At the front of a robot's wrist, a crossed roller bearing carries the turning tool flange, and its outer ring must be held in place. The ring is Ø86 and stands 2.5 mm out of the wrist's flat front face, which is Ø108 and has eight M3 threads on a 97 mm circle. The Ø75 flange turns inside, together with the bearing's inner ring, which is Ø78 outside and flush with the outer one, and grease must be kept in by a 75 × 85 × 5 lip seal. Measured from the ring's front face, a turning tool adapter, Ø92, begins 10 mm ahead. The wrist motor can tilt the bearing with 34 N m; with the wrist bent square, the motor that turns the forearm can add 98 N m at right angles to that, 104 N m together. A 4 mm key, midway between two of the threads, has to line up wrist and adapter at the zero position. 300 wrists a year are built, in spatter and dust.

The ring must be clamped without any doubt, so this part may touch nothing else. Its recess is 2.2 mm deep against 2.5 mm of ring, and a gap of 0.3 mm stays open to the wrist's face. All the screw force then goes into the bearing. The recess is 86.04 mm wide and centres the part on the ring, so the seal runs true to the flange.

A lip of 3 mm bears on the ring. In front of it an 85 mm bore, 6 mm deep, takes the seal. The whole is 9 mm thick over the ring, 1 mm short of the turning adapter, and the eight M3 heads are sunk 3.5 mm.

A tilt of 104 N m loads the worst screw with about 2 × 104 / (8 × 0.0485) = 536 N, which M3 holds easily. The part is turned from 6061-T6 tube, then drilled, and a 4 mm slot is milled in its front edge for the key.

The part in build123d (millimetres):

```python
"""Bearing retainer."""

import math
from collections import namedtuple
from build123d import *

X, Y, Z = Vector(1, 0, 0), Vector(0, 1, 0), Vector(0, 0, 1)
Flat = namedtuple("Flat", "name axis at")  # a face right across the piece
Facing = namedtuple("Facing", "name axis path d height")  # a band d wide along a path on its floor
Seat = namedtuple("Seat", "name axis at d depth cored lead fit", defaults=(0, 0, False))  # a bore from its mouth; one with a lead-in is a fit too
Holes = namedtuple("Holes", "name axis points d depth kind", defaults=("drill",))  # drill, tap, tap through, ream or sink
BackFaces = namedtuple("BackFaces", "name axis at points d height")  # spot faces behind a wall, cut by a disc that goes in through the bore at "at"
Break = namedtuple("Break", "name axis edges")  # a chamfer along a run of lines and arcs; seen from the spindle, the metal lies on their right


def on(at, axis):
    """The plane at a point, square to an axis."""
    return Plane(origin=at, x_dir=Y if abs(axis.X) > 0.9 else X, z_dir=axis)


def ring(at, axis, count, circle, start=0):
    """The points of a bolt circle."""
    turns = [math.radians(start + 360 * k / count) for k in range(count)]
    return [on(at, axis).from_local_coords((circle / 2 * math.cos(a), circle / 2 * math.sin(a))) for a in turns]


PITCH = {3: 0.5, 4: 0.7, 5: 0.8, 6: 1, 8: 1.25, 10: 1, 14: 2, 16: 2, 32: 1.5}  # M10 is the fine thread of fittings, M32 a cable gland thread to EN 60423
CLEAR = {3: 3.4, 4: 4.5, 5: 5.5, 6: 6.6, 8: 9, 10: 11, 14: 15.5, 16: 18}
EDGE_BREAK, BREAK_OFFSET = 0.8, 1.5  # the chamfer on edges of castings and plates that a hand meets, and how far outside the edge the cutter's point runs
PLAY = 0.04  # added to the width of the recess that goes over the ring
MARK_W = 4
MARK_DEPTH = 2.5


def zero_slot(axis, start, end, height=MARK_DEPTH + 1):
    return Facing("zero slot", axis, [start, end], MARK_W, height)


RING_R = 54
RETAINER_CIRCLE = 97
MODULE = 1
BACKLASH = 0.01
CROSS_ROLLER, RING_PROUD, RETAINER_GAP = (70, 86, 8), 2.5, 0.3  # the outer ring stands out of its seat and centres the retainer, which bears on nothing else
RETAINER_T = 9
FLANGE_SEAL = (75, 85, 5)
RETAINER_CUTS = [
    Holes("counterbores", Z, ring((0, 0, RETAINER_T), Z, 8, RETAINER_CIRCLE, 22.5), 6, 3.5, "sink"),
    Holes("screw holes", Z, ring((0, 0, RETAINER_T), Z, 8, RETAINER_CIRCLE, 22.5), CLEAR[3], RETAINER_T + RING_PROUD),
    zero_slot(Z, *[(0, RING_R + y, RETAINER_T - MARK_DEPTH) for y in (3, -7)]),
]


def corner_arcs(corners, inset=0):
    """Start, middle and end of each rounded corner (x, y, radius) of a counter-clockwise outline, moved inward by inset."""
    arcs = []
    for before, here, after in zip(corners[-1:] + corners[:-1], corners, corners[1:] + corners[:1]):
        at = Vector(*here[:2])
        into, out = (at - Vector(*before[:2])).normalized(), (Vector(*after[:2]) - at).normalized()
        turn = math.atan2(into.cross(out).Z, into.dot(out))
        inward, side = Z.cross(into + out).normalized(), math.copysign(1, turn)
        at += inward * (inset / math.cos(turn / 2))
        radius = max(here[2] - side * inset, 1) if len(here) > 2 else 0
        run = radius * math.tan(abs(turn) / 2)
        arcs.append((at - into * run, at + inward * (side * radius * (1 / math.cos(turn / 2) - 1)), at + out * run))
    return arcs


def outline_edges(corners, inset=0):
    arcs, edges = corner_arcs(corners, inset), []
    for (start, middle, end), following in zip(arcs, arcs[1:] + arcs[:1]):
        if (end - start).length > 1e-6:
            edges.append(Edge.make_three_point_arc(start, middle, end))
        if (following[0] - end).length > 1e-6:
            edges.append(Edge.make_line(end, following[0]))
    return edges


def outline(corners, inset=0):
    return Face(Wire(outline_edges(corners, inset)))


def turned(profile, plane=Plane.XY):
    """A half section (radius, height) revolved about the plane's normal."""
    return plane * Solid.revolve(Plane.XZ * outline(profile), 360, Axis.Z)


def rod(at, axis, d, length):
    return Solid.make_cylinder(d / 2, length, on(at, axis))


def drilled_depth(holes):
    """How deep the full diameter of the drill goes."""
    return holes.depth + {"tap": 2 * PITCH.get(holes.d, 0), "tap through": 4 * PITCH.get(holes.d, 0), "ream": 1}.get(holes.kind, 0)


def drill_size(holes):
    return round(holes.d - (PITCH[holes.d] if "tap" in holes.kind else 0.2 if holes.kind == "ream" else 0) + 1e-6, 1)


def hole_section(holes):
    r, core, deep = holes.d / 2, drill_size(holes) / 2, drilled_depth(holes)
    wide = holes.depth + (2 * PITCH[holes.d] if holes.kind == "tap through" else 0)
    point = 0 if holes.kind == "sink" else core * math.tan(math.radians(20))
    return [(0, 0), (r, 0), *([(r, -wide), (core, -wide)] if deep > wide else []), (core, -deep), (0, -deep - point)]


def arc_axis(edge):
    """The axis that an arc turns about, right-handed."""
    return Axis(edge.arc_center, (edge @ 0 - edge.arc_center).cross(edge % 0))


def chips(cut):
    """What a chamfer takes off each edge, and where it runs out at the ends of an open run."""
    deep = EDGE_BREAK + BREAK_OFFSET
    cutter = lambda edge, t: Plane(origin=edge @ t + cut.axis.cross(edge % t) * BREAK_OFFSET, x_dir=cut.axis, z_dir=edge % t)
    wedge = lambda edge, t: cutter(edge, t) * outline([(-deep, 0), (1, 0), (1, deep + 1)])
    taken = [Solid.extrude(wedge(edge, 0), edge @ 1 - edge @ 0) if edge.geom_type == GeomType.LINE else
             Solid.revolve(wedge(edge, 0), math.degrees(edge.length / edge.radius), arc_axis(edge)) for edge in cut.edges]
    if not Wire(cut.edges).is_closed:
        taken += [Solid.revolve(wedge(edge, t), 90, Axis(cutter(edge, t).origin, cut.axis * side)) for edge, t, side in ((cut.edges[0], 0, -1), (cut.edges[-1], 1, 1))]
    return taken


def machine(cuts):
    """Takes the machined features out of the part that is being built."""
    for cut in cuts:
        if isinstance(cut, Flat):
            split(bisect_by=on(cut.at, cut.axis), keep=Keep.BOTTOM)
        elif isinstance(cut, Seat):
            r, lead = cut.d / 2, cut.lead
            mouth = [(r + lead, 0), (r, -lead)] if lead else [(r, 0)]
            add(turned([(0, 0), *mouth, (r, -cut.depth), (0, -cut.depth)], on(cut.at, cut.axis)), mode=Mode.SUBTRACT)
        elif isinstance(cut, BackFaces):
            add([rod(p, -cut.axis, cut.d, cut.height) for p in cut.points], mode=Mode.SUBTRACT)
        elif isinstance(cut, Break):
            add(chips(cut), mode=Mode.SUBTRACT)
        elif isinstance(cut, Holes):
            add([turned(hole_section(cut), on(p, cut.axis)) for p in cut.points], mode=Mode.SUBTRACT)
        else:
            floor = on(cut.path[0], cut.axis)
            path = [floor.to_local_coords(Vector(p)) for p in cut.path]
            with BuildSketch(floor, mode=Mode.PRIVATE) as band:
                Circle(cut.d / 2)
                for a, b in zip(path, path[1:]):
                    SlotCenterPoint((a + b) / 2, b, cut.d)
            extrude(band.sketch, cut.height, dir=cut.axis, mode=Mode.SUBTRACT)


def tooth_flanks(teeth, shift=0, module=MODULE):
    """Radius and half angle of an involute tooth from root to tip; a bevel gear gives the teeth of its back cone."""
    pitch, pressure = module * teeth / 2, math.radians(20)
    base, root, tip = pitch * math.cos(pressure), pitch + module * (shift - 1.25), pitch + module * (shift + 1)
    involute = lambda r: math.tan(a := math.acos(min(base / r, 1))) - a
    half = (module * (math.pi / 2 + 2 * shift * math.tan(pressure)) - BACKLASH) / (2 * pitch) + involute(pitch)
    low = max(base, root)
    return [(r, half - involute(r)) for r in [root] * (root < base) + [low + (tip - low) * k / 6 for k in range(7)]]


def toothed(teeth, flank):
    """The corners of a whole wheel, from the (radius, half angle) of one flank."""
    tooth = [(r, -a) for r, a in flank] + flank[::-1]
    return [(r * math.cos(a + 2 * math.pi * k / teeth), r * math.sin(a + 2 * math.pi * k / teeth)) for k in range(teeth) for r, a in tooth]


def chamfered(profile, size=0.5):
    """A half section with its outside corners broken."""
    out = []
    for before, here, after in zip(*[map(lambda p: Vector(*p), row) for row in (profile[-1:] + profile[:-1], profile, profile[1:] + profile[:1])]):
        into, onward = here - before, after - here
        if here.X > 0 and into.normalized().cross(onward.normalized()).Z > 0.95 and min(into.length, onward.length) > 1.9 * size:
            out += [tuple(here - into.normalized() * size)[:2], tuple(here + onward.normalized() * size)[:2]]
        else:
            out.append((here.X, here.Y))
    return out


RETAINER_SECTION = chamfered([(40.5, 0), ((CROSS_ROLLER[1] + PLAY) / 2, 0), ((CROSS_ROLLER[1] + PLAY) / 2, RETAINER_GAP - RING_PROUD), (RING_R - 0.5, RETAINER_GAP - RING_PROUD),
                              (RING_R - 0.5, RETAINER_T), (FLANGE_SEAL[1] / 2, RETAINER_T), (FLANGE_SEAL[1] / 2, 3), (40.5, 3)])
half_section = RETAINER_SECTION
cuts = RETAINER_CUTS
gear = None

with BuildPart() as piece:
    with BuildSketch(Plane.XZ):
        Polygon(*half_section, align=None)
    revolve(axis=Axis.Z)
    if gear:
        teeth, shift, start, end = gear
        flank = tooth_flanks(teeth, shift)
        with BuildSketch(Plane.XY.offset(start)):
            Circle(flank[-1][0] + 2)
            Polygon(*toothed(teeth, [*flank[:-1], (flank[-1][0] + 0.02, flank[-1][1])]), align=None, mode=Mode.SUBTRACT)
        extrude(amount=end - start, mode=Mode.SUBTRACT)
    machine(cuts)

result = piece.part
```
